Your piece holds a small gearmotor on the end of a drone's leg housing and keeps it in line with the screw it turns. 600 a year, used outdoors.

Datum: the housing's end face and the screw's axis, z away from the housing, y up. The face is 29 mm wide and has M2.5 threads at x = ±11.5, y = 3.5. A 13 mm bearing sticks out of it by 2 mm. Its outer ring must be held in against 76 N, while a 9 mm clip just beyond it turns freely.

The gearmotor is 12 mm in diameter and 26 long. Its face belongs at z = 8.5, its gearbox fills the first 11 mm, and it must come out without dismantling the screw. It reacts with 0.04 N m at most.

When the leg is raised, it passes 8 mm below the axis. A plate lies 15 mm above it.

Alignment comes first. The flange has a recess of 13.02 mm, 2 mm deep, that fits over the projecting bearing, so the bearing itself centres the case. The bore behind it is only 10.5 mm, and that step holds the outer ring in while the 9 mm clip turns free.

From z = 8.5 the bore opens to 12 mm. The gearmotor slides in from the far end against this shoulder, which sets its depth. An M3 set screw at z = 14 bears on the gearbox and stops it turning; loosen it and the motor comes out.

The raised leg limits the height. The body is 15 mm high, which leaves 0.5 mm below and walls of 1.5 mm above and below the motor. Sideways there is room, so it is 18 mm wide, with 3 mm for the set screw's thread.

It is milled from aluminium 6061, with the recess and both bores behind it on one axis. The two flange screws sit 3.5 mm above the axis, so the bearing's 76 N pries the flange about its top edge, 7.5 mm above the axis. They take up to 76 × 7.5 / (2 × 4) = 71 N each, which is little for an M2.5 screw.

CAD program (OpenSCAD, mm):

```openscad
// Motor case. Its flange lies on z = 0, and the gearmotor goes in from +z.

$fn = 96;

CLEAR_M2_5 = 2.9;
EDGE = 0.3;
HOUSING_W = 29;
SCREW_BEARING = [6, 13, 5];
BEARING_PILOT = 2;
CASE_L = 35;
CASE_W = 18;
CASE_H = 15;
CASE_FLANGE = 3;
CASE_SCREW = [11.5, 3.5];
GEARMOTOR_D = 12;
GEARMOTOR_X = 8.5;
CHAMBER_D = 10.5;
CASE_GRUB_X = 14;
eps = 0.01;


module rounded_rectangle(w, h, r) {
    offset(r = r)
        square([w - 2 * r, h - 2 * r], center = true);
}


// Breaks the mouth of a bore that runs down from z = 0.
module lead_in(d) {
    translate([0, 0, -EDGE - eps])
        cylinder(h = EDGE + 2 * eps, r1 = d / 2 - eps, r2 = d / 2 + EDGE + eps);
}


difference() {
    union() {
        linear_extrude(CASE_FLANGE)
            difference() {
                rounded_rectangle(HOUSING_W, CASE_H, 1);
                for (side = [-1, 1])
                    translate([side * CASE_SCREW[0], CASE_SCREW[1]])
                        circle(d = CLEAR_M2_5);
            }
        linear_extrude(CASE_L)
            rounded_rectangle(CASE_W, CASE_H, 1);
    }

    for (bore = [[CHAMBER_D, 0], [GEARMOTOR_D, GEARMOTOR_X]])
        translate([0, 0, bore[1]])
            cylinder(h = CASE_L, d = bore[0]);
    translate([0, 0, CASE_L])
        lead_in(GEARMOTOR_D);

    // centres on the screw's bearing, and holds it in
    translate([0, 0, -eps])
        cylinder(h = BEARING_PILOT + eps, r = SCREW_BEARING[1] / 2 + 0.01);
    mirror([0, 0, 1])
        lead_in(SCREW_BEARING[1] + 0.02);

    translate([0, 0, CASE_GRUB_X])
        rotate([0, 90, 0])
            cylinder(h = CASE_W, r = 1.5);
}
```
